The front end of an actuator's rail needs a closure that also steadies the lead screw.

Datum: the rail's end face, on the screw's axis, positive outwards. The rail is 30 mm wide and reaches from 12 mm below the axis to 21 mm above, with 1.5 mm corners. It offers two ports for 3.5 mm forming screws, 11 mm to each side and 8 mm below the axis; the screw heads are 6.6 mm across and 2.9 mm high.

The screw ends in an 8 mm journal, from -21 to -1.5 mm, turning at about 265 rpm in grease with little side load. A carriage slides on the rail and normally stops 10 mm short of the datum. The screw drives it through a nut on the axis, which ends flush with the carriage's face and has a bore of about 15 mm there. If its limit switch fails, it runs against this part with about 1,900 N, outwards. Nothing sharp may face the upholstery. Indoor use; 200,000 a year.

Stop, bearing and cover go into one moulding of glass-filled nylon, chosen for its stiffness under a rare hit from the carriage.

The cap is 35.4 x 38.4 mm and 7.5 mm thick. Its rim reaches 1.5 mm back over the rail, which centres it and gives the carriage a ring to land on. The two screws then take the 1,900 N, which would be 950 N each if it acted level with them. But they sit low. The nut pushes on the axis, 12 mm above the rail's lower edge, on which the cap tips, and the screws are only 4 mm above that edge. Unless the rail holds the carriage square, they take 1,900 x 12 / 4 = 5,700 N, or 2,850 N each. A hit near the top levers on them and loads them still more; this needs a test, which must also show that the 3 mm plate holds at the screws.

Seen from outside, the face is sunk to a 3 mm plate between ribs 2 mm wide. This keeps the walls even, and the screw heads disappear into the pockets: they end 5.9 mm out, just below the rim at 6 mm. The outer edges are rounded by 1.2 mm.

Inside, a 7 mm long bush with a bore of 8.3 mm holds the journal over about 4 mm. It is 12.5 mm across, so the carriage's nut passes over it before the carriage lands. The plate closes it, so grease stays in, and the screw's tip keeps 1.5 mm of clearance. All shapes draw along the axis, so a two-plate mould is enough.

The model, in CadQuery:

```python
"""End cap."""

import math
import cadquery as cq

RIB_DRAFT = 0.5
LEAD_IN = 0.6
ROOT_FILLET = 0.6
PLAY = 0.15
END_JOURNAL_D = 8
RAIL_W, RAIL_BOTTOM, RAIL_TOP, RAIL_CORNER = 30, -12, 21, 1.5
RAIL_END = 403
RAIL_SCREWS = [(-11, -8), (11, -8)]
RAIL_SCREW_D = 3.5
END_CAP_X, END_CAP_L, END_CAP_RIM, END_CAP_CORNER = 401.5, 7.5, 2.7, 3
END_CAP_T, END_BUSH_D, END_BUSH_L = 3, 12.5, 7
END_CAP_RIB, END_CAP_RIBS = 2, (0, 11)


def slope(length, angle=RIB_DRAFT):
    return length * math.tan(math.radians(angle))


def rect(u0, u1, v0, v1, corner):
    return (
        cq.Sketch()
        .push([((u0 + u1) / 2, (v0 + v1) / 2)])
        .rect(abs(u1 - u0), abs(v1 - v0))
        .reset()
        .vertices()
        .fillet(corner)
    )


def rail_outline(grow=0):
    return rect(-RAIL_W / 2 - grow, RAIL_W / 2 + grow, RAIL_BOTTOM - grow, RAIL_TOP + grow, RAIL_CORNER + grow)


skirt = END_CAP_X - RAIL_END
end, half = skirt + END_CAP_L, RAIL_W / 2
face = rect(-half - END_CAP_RIM, half + END_CAP_RIM, RAIL_BOTTOM - END_CAP_RIM, RAIL_TOP + END_CAP_RIM, END_CAP_CORNER)

cap = (
    cq.Workplane("YZ", origin=(skirt, 0, 0))
    .placeSketch(face)
    .extrude(end - skirt, taper=1)
    .faces(">X")
    .edges()
    .fillet(1.2)
)
cap = cap.cut(cq.Workplane("YZ", origin=(skirt, 0, 0)).placeSketch(rail_outline(0.15)).extrude(-skirt, taper=1))

# ribbed end face
end_face = cq.Plane(origin=(end, 0, 0), xDir=(0, -1, 0), normal=(-1, 0, 0))
rib = END_CAP_RIB / 2
for low, high in zip([RAIL_BOTTOM, *(z + rib for z in END_CAP_RIBS)], [*(z - rib for z in END_CAP_RIBS), RAIL_TOP]):
    for side in (-1, 1):
        pocket = (
            cq.Workplane(end_face)
            .placeSketch(rect(side * rib, side * half, low, high, 1.5))
            .extrude(end - END_CAP_T, taper=1)
            .faces("<X")
            .edges()
            .fillet(ROOT_FILLET)
        )
        cap = cap.cut(pocket)

# bush, as (x, radius) turned about x
bush, bore = END_BUSH_D / 2, END_JOURNAL_D / 2 + PLAY
journal_bush = (
    cq.Workplane("XY")
    .polyline([
        (1, bore),
        (1, bush + 1),
        (0, bush + 1),
        (0, bush),
        (-END_BUSH_L, bush - 0.2),
        (-END_BUSH_L, bore + 0.7),
        (LEAD_IN - END_BUSH_L, bore + slope(END_BUSH_L)),
    ])
    .close()
    .revolve(360, (0, 0, 0), (1, 0, 0))
    .edges(cq.selectors.RadiusNthSelector(-2))  # root of the bush
    .fillet(ROOT_FILLET)
)
cap = cap.union(journal_bush)

rail_screw_holes = cq.Workplane("YZ").pushPoints(RAIL_SCREWS).circle((RAIL_SCREW_D + 0.4) / 2).extrude(END_CAP_T)
result = cap.cut(rail_screw_holes)
```
